A hinged door on a grinding machine's side closes edge to edge with a fixed wall. Something must stop the door flush and keep sparks from flying out through the seam.

- Door and wall are both 1.5 mm steel sheet, with their inner faces in line when shut. The upright seam between their edges is 3 wide.
- Wall and door are 513.5 high, each with a top plate above it.
- On the wall, screw heads of a latch begin 11 from its edge.
- A frame bracket ends 5.5 behind the wall's inner face.
- The door swings outward and up, so nothing may hook around its edge.
- It takes the door's closing knocks, outdoors, in dust and rain.
- The wall is painted after assembly of its parts.
- Forty are wanted a year.

A flat strip behind the seam can do both jobs. It is fixed to the wall, and the door simply lands on its free half.

It is laser-cut from 1.5 mm DC01, the same sheet as the wall, and welded to the wall's inner face before painting. Lying flat on that face, it stops the door flush without any bend or adjustment, and it still leaves 4 to the bracket behind.

The width is 22, centred on the 3 seam. So 9.5 lies on the wall and 9.5 behind the door. A wider overlap on the wall would soon meet the latch's screw heads, which are 1.5 away. On the door's side, a spark has no straight way out through the seam.

It is 513.5 long, the wall's full height. A strip 10 short of the wall at each end would keep out of the top plate's weld, but it would leave a slit of 3 x 10 at each end, through which a spark can fly straight out. Water still runs off its lower end. At the top the strip fills the corner under the wall's top plate, so the wall's designer is asked to weld that plate from outside along these 9.5. Only the 9.5 behind the door end 2 lower at the top, so that the door's own top plate doesn't land on them. The lower end has the same step, so that the strip can be welded on with either end up. The corners are rounded to 3, except at the steps, where rounding would open the seam again.

The part in CadQuery (millimetres):

```python
"""Seam strip. The door shuts against it

It is drawn flat about its middle: x runs across the seam, y along it, and z = 0 lies on the wall's inner face.
"""

import cadquery as cq

T = 1.5  # cover sheet
Z_SKIRT = 40
Z_POD = 555
Z_FRAME = Z_POD - T

x, y = 22 / 2, (Z_FRAME - Z_SKIRT) / 2  # half the strip's width and length
door_x, step = -3 / 2, 2  # the door's edge at the seam; behind the door, the strip's ends stay clear of its top plate

result = (
    cq.Workplane("XY")
    .polyline([(-x, step - y), (door_x, step - y), (door_x, -y), (x, -y),
               (x, y), (door_x, y), (door_x, y - step), (-x, y - step)])
    .close()
    .extrude(-T)
    .edges("|Z")
    .edges("<X or >X")
    .fillet(3)
)
```
